A rubber-like toothed belt runs round each side of a pool robot. This part carries the belt at the tail and passes its turning on to half of a rear roller. Positions are measured outward from the wheel's inner face.

- Belt: teeth 4 mm high and 26 mm wide, at a pitch of 9.1 mm when stretched. The pitch line lies 1.6 mm outside the teeth's roots and 4 mm inside the tread.
- Axis: 35.9 mm above the floor.
- Frame bush: 14 mm bore, from -11.5 to -1.5 mm.
- Roller core: starts at -12.5 mm, with a hexagonal socket 11.7 mm across flats.
- An 8 mm axle runs through, with its end at 16 mm and a 12 mm washer on it.
- Belt load up to 100 N, 55 rpm, under water with grit. 60,000 a year.

The height of the axis less the tread gives a pitch radius of 31.9 mm, which is 22 teeth at 9.1 mm. The tooth gaps are 0.3 mm deeper than the belt's teeth.

Wheel, journal and coupling are one acetal moulding, since acetal slides wet without grease. A 2.5 mm web and six spokes join the 25 mm wide rim to the hub. Inward come a thrust collar, a 13.9 mm journal for the bush and a hexagon of 11.5 mm that turns the roller. The belt's 100 N acts 19 mm from the bush's middle, about 8 MPa in the journal even without help from the axle.

The 8.2 mm bore is drilled after moulding, because a moulded bore this long would need draft and let the wheel wobble. The hub stops 0.2 mm short of the axle's end, so the washer doesn't clamp it.

The part in FreeCAD (millimetres):

```python
"""Rear wheel. z = 0 is its inner face."""

import math
import FreeCAD as App
import Part
from FreeCAD import Vector

WALL = 2.5  # the web
RIB = 1.6
UP = Vector(0, 0, 1)
DOWN = Vector(0, 0, -1)
BELT_PITCH = 9.1
REAR_TEETH = 22
BELT_INSIDE = 1.6
BELT_TOOTH = 4
TOOTH_W = 26
REAR_R = REAR_TEETH * BELT_PITCH / math.tau
GEAR_X = 164
PLAY = 0.2  # of the bore on the axle; the journal has half as much at its root, and with its draft 0.13 to 0.32 along the frame's bush
SHAFT_D = 8
HEX, HEX_L, HEX_DRAFT = 11.5, 14, 0.55  # the hexagon that turns the roller core: across its flats, length and draft
ROLLER_HUB_D = 14
HALF_X = 0.3
ROLLER_END = 151.5
ROLLER_AXLE = 360
HUB_BORE = SHAFT_D + PLAY
END_PLAY = 0.2


def peg(z, d, length, way, draft):
    """A boss, pin or hole of diameter d at its root; it narrows by the draft (or widens, if that is negative)."""
    at = Vector(0, 0, z)
    if not draft:
        return Part.makeCylinder(d / 2, length, at, way)
    return Part.makeCone(d / 2, d / 2 - length * math.tan(math.radians(draft)), length, at, way)


def taper(low, high):
    """A straight loft between two polygons in space: ribs, lugs and drafted walls."""
    return Part.makeLoft([Part.makePolygon(points + points[:1]) for points in (low, high)], True, True)


def rib(a, b, z0, z1, thick=RIB, draft=0.6):
    """An upright rib from a to b, rooted at z0 and thinner at z1."""
    along = (b - a).normalize()
    across = along.cross(UP)
    lean = abs(z1 - z0) * math.tan(math.radians(draft))

    def section(z, i):
        return [(a + along * i if end else b - along * i) + across * (side * (thick / 2 - i)) + Vector(0, 0, z)
                for end, side in ((1, 1), (1, -1), (0, -1), (0, 1))]
    return taper(section(z0, 0), section(z1, lean))


def polar(radius, angle, z=0):
    return Vector(radius * math.cos(math.radians(angle)), radius * math.sin(math.radians(angle)), z)


def toothed_rim(radius, teeth, length):
    """A wheel for the belt, with a gap on its x axis; it narrows outward by the draft."""
    def rim(z, less):
        top, bottom, edges = radius - BELT_INSIDE - less, radius - BELT_INSIDE - BELT_TOOTH - 0.3 - less, []
        wide, narrow, step = math.degrees((2.6 + less) / top), math.degrees((1.5 + less) / bottom), 360 / teeth
        for k in range(teeth):
            a, b, c, d, e, f = (polar(r, k * step + t, z) for r, t in (
                (top, -wide), (bottom, -narrow), (bottom, narrow), (top, wide), (top, step / 2), (top, step - wide)))
            edges += [Part.makeLine(a, b), Part.makeLine(b, c), Part.makeLine(c, d), Part.Arc(d, e, f).toShape()]
        return Part.Wire(edges)
    return Part.makeLoft([rim(0, 0), rim(length, length * 0.0095)], True, True)


def hex_peg(across, z0, z1, draft=HEX_DRAFT):
    """A hexagon with a corner on the x axis, which narrows from z0 to z1 by the draft."""
    def section(z, flat):
        return [polar(flat / math.cos(math.radians(30)), 60 * k, z) for k in range(6)]
    lean = abs(z1 - z0) * math.tan(math.radians(draft))
    return taper(section(z0, across / 2), section(z1, across / 2 - lean))


def roller_hub(core_end):
    """What the wheel carries on its inner face: a thrust collar, a journal for the frame's bush, and the hexagon that turns the core."""
    root = core_end + HALF_X - GEAR_X
    return [peg(0, ROLLER_HUB_D + 4, 1.2, DOWN, 0),
            peg(0, ROLLER_HUB_D - PLAY / 2, -root, DOWN, HEX_DRAFT),
            hex_peg(HEX, root, root - HEX_L)]


def hub_ends(axle, core_end):
    """z of the inner and the outer end of the hub on that axle."""
    return core_end + HALF_X - HEX_L - GEAR_X, axle / 2 - END_PLAY - GEAR_X


def hub_bore(axle, core_end):
    """It is drilled after moulding, so that it has no draft; a lead-in takes the axle."""
    tip, end = hub_ends(axle, core_end)
    return [peg(tip, HUB_BORE, end - tip, UP, 0), peg(tip, HUB_BORE + 1, 0.6, UP, 45)]


def spokes(count, r0, r1, z0, z1, thick=RIB):
    return [rib(polar(r0, 360 * k / count), polar(r1, 360 * k / count), z0, z1, thick) for k in range(count)]


width, hub = TOOTH_W - 1, hub_ends(ROLLER_AXLE, ROLLER_END)[1]
inside = REAR_R - BELT_INSIDE - BELT_TOOTH - 2.5
wheel = toothed_rim(REAR_R, REAR_TEETH, width)
wheel = wheel.cut(peg(WALL, 2 * inside - 0.6, width, UP, -0.6))
wheel = wheel.multiFuse([peg(0, ROLLER_HUB_D + 0.4, hub, UP, 0.6), *roller_hub(ROLLER_END)]).removeSplitter()
wheel = wheel.multiFuse(spokes(6, SHAFT_D / 2 + 2, inside + 0.8, WALL - 1, hub - 0.5)).removeSplitter()
for tool in hub_bore(ROLLER_AXLE, ROLLER_END):
    wheel = wheel.cut(tool)

result = wheel.removeSplitter()
Part.show(result)
```
